This part grips a piston rod by tilting. Distances run rearward from the middle of the grip.

- Rod: hardened, chromed, 19.96 mm, greased; friction may be only 0.08. Hold 982 N rearward without marking the chrome.
- Pivot: a ball 29 mm from the rod axis, at 2. Its 7.98 mm shank sits 4 deep in this part's rim, ahead of a 1.2 mm relief and an M6 x 0.5 thread 4 long.
- Opposite, two 8 mm springs push rearward, 18.5 mm from the axis and 35° to each side. They need 9 mm of depth.
- Housing bore 50 mm; front stop at -4. Tilt up to 3.5°.
- Behind, a rubber seal with a rib 27.6 to 35.4 across and 1.4 high needs backing at 8. A fixed 24 mm sleeve reaches forward to 6.8.
- Opposite: M4 threads for a lever (at 1.8) and a shipping bolt (at 4.3), 3.5 to either side.
- 1,200 a year.

The ring must lock itself on a greasy rod, so its two contacts have to lie close together. I give the bore a land of only 1.5 mm, ground to 20 H6, with a 10 mm radius crown running out of each end, so no edge bites the chrome. Under load the contacts lie about 3.3 mm apart, and the friction needed is 3.3 / (2 x 29) = 0.057.

Each crown then presses with about 982 x 29 / 3.3 = 8.6 kN. That calls for 42CrMo4, turned and milled soft, then induction hardened at the grip and ground with a formed wheel.

The ring is 49 mm across and 12 thick, which leaves at least 1.5 mm behind the spring pockets. Two 6 mm side reliefs keep the grip on the pivot's and the springs' sides. The rear mouth, 25.2 mm, swings over the sleeve. A recess 28 to 35 mm across pinches the seal's rib.

The model, in CadQuery:

```python
"""Lock ring. Its origin is the middle of the gripping land."""

import math
import cadquery as cq

ROD = 20
LEAD, BREAK = 0.5, 0.3  # lead-in chamfer, broken edge
POINT = 140  # drill point
M4 = (4, 0.7, 3.3)
M6_FINE = (6, 0.5, 5.5)
SLEEVE = 24
MANUAL_X = -18.5
MANUAL_W = 8.6
RING_X, RING_D, RING_FRONT, RING_REAR = -22, 49, -4, 8  # its rear face backs the release seal to within 0.5 of the bore
RING_BORE, RING_LAND = ROD, 1.5  # ground to H6; the close bore and the short land make it lock itself on a greased rod
CROWN_R, CROWN_L = 10, 2.5  # a crown runs out of each end of the land, so no edge touches the rod
RING_MOUTH, RING_MOUTH_R = SLEEVE + 1.2, 0.5  # swings over the collar's sleeve, and backs the seal's inner heel
RING_RECESS, RING_RECESS_DEPTH = (28, 35), 1.5
SCALLOP, SCALLOP_Z = 6, 7.8
PIVOT_X = 2
SHANK = 8
SHANK_DEPTH = 4
PIVOT_THREAD_L = 5.2
PIVOT_FLOOR = 6.8
PIVOT_LEAD = 0.1
LEVER_X = 1.8
LEVER_Z = 3.5
LEVER_THREAD_L = 5.6
HOLD_HEAD, HOLD_THREAD, HOLD_FLOOR = 7, 5.2, 6.3  # for the shipping bolt, ISO 4762 M4 x 16, whose head rests on the rear wall of an opening in the housing (MANUAL_X is its middle and MANUAL_W its width, on the same scale as RING_X); it is taken out for use
SPRING_R = 18.5
SPRING_ANGLE = 35
POCKET = 8.6
POCKET_R = 0.5
RING_POCKET_DEPTH = 9
RING_T = RING_REAR - RING_FRONT
CROWN_SPAN = RING_BORE + 2 * CROWN_R  # across the centres of the crowns
SPRING_Y, SPRING_Z = -SPRING_R * math.cos(math.radians(SPRING_ANGLE)), SPRING_R * math.sin(math.radians(SPRING_ANGLE))
SHANK_FLOOR_Y = RING_D / 2 - SHANK_DEPTH
PIVOT_THREAD = PIVOT_THREAD_L + 1.5 * M6_FINE[1]
LEVER_TIP_Y = LEVER_THREAD_L - math.sqrt(RING_D**2 / 4 - LEVER_Z**2)
LEVER_THREAD = round(RING_D / 2 + LEVER_TIP_Y + 1.5 * M4[1], 1)
HOLD_X = MANUAL_X + (MANUAL_W - HOLD_HEAD) / 2 - RING_X
SIDES = (-1, 1)
SPRINGS = [(SPRING_Y, side * SPRING_Z) for side in SIDES]


def crown(x):
    """The lock ring's bore as (x, radius), x from the middle of its land."""
    return x, CROWN_SPAN / 2 - math.sqrt(CROWN_R**2 - max(abs(x) - RING_LAND / 2, 0) ** 2)


CROWN_X = RING_LAND / 2 + CROWN_L
CROWN_END_R, RING_FLOOR_X = crown(CROWN_X)[1], CROWN_X + BREAK


def drill_depth(thread, depth):
    """Full diameter under a thread of that depth."""
    return math.ceil(2 * (depth + 1.5 * thread[1] + 0.1)) / 2


def point_length(d):
    return d / 2 / math.tan(math.radians(POINT / 2))


def hole(*outline):
    """A cutter that goes down along -z through the (depth, diameter) given."""
    points = [(0, -outline[0][0])] + [(d / 2, -depth) for depth, d in outline if d] + [(0, -outline[-1][0])]
    return cq.Workplane("XZ").polyline(points).close().revolve(360, (0, 0, 0), (0, 1, 0))


def tapped(thread, depth, flat_floor=None, lead=BREAK):
    major, _, core = thread
    floor = flat_floor or drill_depth(thread, depth)
    tip = [] if flat_floor else [(floor + point_length(core), 0)]
    return hole((0, major + 2 * lead), (lead, major), (depth, major), (depth, core), (floor, core), *tip)


def sunk(d, depth, lead=LEAD):
    return hole((0, d + 2 * lead), (lead, d), (depth, d))


def facing(normal, point, cutter):
    """The cutter, placed on a face with that outward normal."""
    return cq.Workplane(obj=cutter.val().moved(cq.Plane(origin=point, normal=normal).location))


FRONT = (-1, 0, 0)
NEAR = (0, -1, 0)
FAR = (0, 1, 0)

front, rear = ([crown(side * (RING_LAND / 2 + share * CROWN_L)) for share in (0, 0.5, 1)] for side in SIDES)
ring = (
    cq.Workplane("XY")
    .moveTo(*rear[0])
    .threePointArc(rear[1], rear[2])
    .lineTo(RING_FLOOR_X, CROWN_END_R + BREAK)
    .lineTo(RING_FLOOR_X, RING_MOUTH / 2 - RING_MOUTH_R)
    .tangentArcPoint((RING_FLOOR_X + RING_MOUTH_R, RING_MOUTH / 2), relative=False)
    .lineTo(RING_REAR, RING_MOUTH / 2)
    .lineTo(RING_REAR, RING_D / 2)
    .lineTo(RING_FRONT + LEAD, RING_D / 2)
    .lineTo(RING_FRONT, RING_D / 2 - LEAD)
    .lineTo(RING_FRONT, CROWN_END_R - (RING_FRONT + CROWN_X))
    .lineTo(*front[2])
    .threePointArc(front[1], front[0])
    .close()
    .revolve(360, (0, 0, 0), (1, 0, 0))
)

recess = (
    cq.Workplane("YZ", origin=(RING_REAR - RING_RECESS_DEPTH, 0, 0))
    .circle(RING_RECESS[1] / 2)
    .circle(RING_RECESS[0] / 2)
    .extrude(RING_RECESS_DEPTH)
)
ring = ring.cut(recess)

pocket = sunk(POCKET, RING_POCKET_DEPTH, BREAK).faces("<Z").edges().fillet(POCKET_R)
for y, z in SPRINGS:
    ring = ring.cut(facing(FRONT, (RING_FRONT, y, z), pocket))

# so the bore grips on the pivot's and the springs' sides only
scallops = (
    cq.Workplane("YZ", origin=(RING_FRONT, 0, 0))
    .pushPoints([(0, side * SCALLOP_Z) for side in SIDES])
    .circle(SCALLOP / 2)
    .extrude(RING_T)
)
ring = ring.cut(scallops)

ring = (
    ring.cut(facing(FAR, (PIVOT_X, RING_D / 2, 0), sunk(SHANK, SHANK_DEPTH)))
    .cut(facing(FAR, (PIVOT_X, SHANK_FLOOR_Y, 0), tapped(M6_FINE, PIVOT_THREAD, PIVOT_FLOOR, PIVOT_LEAD)))
    .cut(facing(NEAR, (LEVER_X, -RING_D / 2, LEVER_Z), tapped(M4, LEVER_THREAD)))
    .cut(facing(NEAR, (HOLD_X, -RING_D / 2, -LEVER_Z), tapped(M4, HOLD_THREAD, HOLD_FLOOR)))
)

result = ring
```
